- Returns a toothed belt at the free end of a robot's beam.
- Belt: 25 mm wide, 5 mm pitch, teeth inward; they reach 2.5 mm in from the pitch line. The drive pulley at the other end has a pitch diameter of 44.6 mm, and both runs must stay parallel.
- Axle: fixed, 10 mm. Two stock bearings of 10 x 22 x 6 mm run on it, with a 13.4 mm sleeve between their inner rings.
- Width: 30 mm between the fixed spacers, which touch only the inner rings.
- The holder's wall is 27 mm from the axle's middle.
- Load 1.9 kN with the belt driven at its peak; 600 rpm.
- No guiding elsewhere at this end.
- 600 a year, for indoor use.

The idler passes on no torque, yet it has 28 teeth, as many as the drive pulley. Under a belt's teeth, a smooth tread should be at least as large as a 40-tooth pulley, 63.7 mm at this pitch, and parallel runs hold this one to the size of 28 teeth. Each tooth tip would be pressed onto a smooth tread with 0.2 kN at the peak, and wear.

The grooves are HTD 5M, the belt's own form. Between its teeth, the belt rests on the idler 0.6 inside the pitch line, so the idler is 44.6 less twice 0.6, 43.4 mm across its tips, and both runs stay parallel. The grooves are 2.2 deep, which clears the belt's tooth tips by 0.3.

Flanges of 48 mm guide the belt. They stand 2.3 above the idler's teeth, 0.5 past the belt's back, and 26 mm apart, 1 more than the belt. They clear the holder's wall by 3, and the 7 mm rounding at the wall's end by 0.7. The full width is 30. A hob can't run out between flanges, so these are 2 mm steel rings, pressed onto 36 mm steps and staked once the teeth are cut. The model shows them in one with the idler.

A bearing seat of 21.99 x 6 in each end grips the outer ring. Between the seats, a shoulder sets the outer rings' distance. It is relieved to 18.5 so that it clears the inner rings, and a 14.5 bore centres the sleeve. Each bearing carries 0.95 kN, under its static rating of about 1.3 kN.

The idler is turned from bar, and its teeth are hobbed. Both seats are bored after the rings are on, because the rings' grip would tighten them. Free-cutting steel machines quickly and stands up to the belt's teeth better than aluminium. It is zinc-plated, with the seats masked.

The model, in CadQuery:

```python
"""Tip idler."""

import math
import cadquery as cq

LEAD_IN = 0.5
SPACER_T = 2
BEARING_WIDTH, BEARING_SEAT, BEARING_BORE, BEARING_RELIEF = 6, 21.99, 14.5, 18.5  # 6900; the seat is M7, for steel
ROLLER_RELIEF = 1  # deep
BELT_PITCH, BELT_LAND, BELT_GROOVE, BELT_DEEP = 5, 0.6, 3, 2.2  # HTD 5M
CROSS_TEETH = 28
CROSS_BELT_W = 25
CROSS_BELT_Z = 17
# The tread is measured across the teeth's tips. The flanges are rings, pressed on once the teeth are cut, and drawn in one with the idler
TIP_FLANGE, TIP_TREAD = 48, (BELT_PITCH * CROSS_TEETH / math.pi - 2 * BELT_LAND, CROSS_BELT_W + 1)


def turned(profile):
    """An outline (diameter, z) revolved about z."""
    return cq.Workplane("XZ").polyline([(d / 2, z) for d, z in profile]).close().revolve(360, (0, 0), (0, 1))


def bearing_bores(width):
    """A bearing seat in each end of a roller, with a shoulder between them for the outer rings."""
    shoulder = width / 2 - BEARING_WIDTH
    half = [(BEARING_BORE, shoulder - ROLLER_RELIEF), (BEARING_RELIEF, shoulder - ROLLER_RELIEF), (BEARING_RELIEF, shoulder), (BEARING_SEAT, shoulder),
            (BEARING_SEAT, width / 2 - LEAD_IN), (BEARING_SEAT + 2 * LEAD_IN, width / 2), (0, width / 2)]
    return turned(half + [(d, -z) for d, z in half[::-1]])


def tip_idler_width():
    return 2 * (CROSS_BELT_Z - SPACER_T)


(tread, track), width = TIP_TREAD, tip_idler_width()
half = [(tread, track / 2), (TIP_FLANGE, track / 2), (TIP_FLANGE, width / 2), (0, width / 2)]
grooves = (  # for the belt's teeth
    cq.Workplane("XY")
    .workplane(offset=-track / 2)
    .polarArray(tread / 2, 180 / CROSS_TEETH, 360, CROSS_TEETH)
    .slot2D(2 * BELT_DEEP, BELT_GROOVE)
    .extrude(track)
)
idler = (
    turned(half + [(d, -z) for d, z in half[::-1]])
    .cut(grooves)
    .cut(bearing_bores(width))
)

result = idler
```
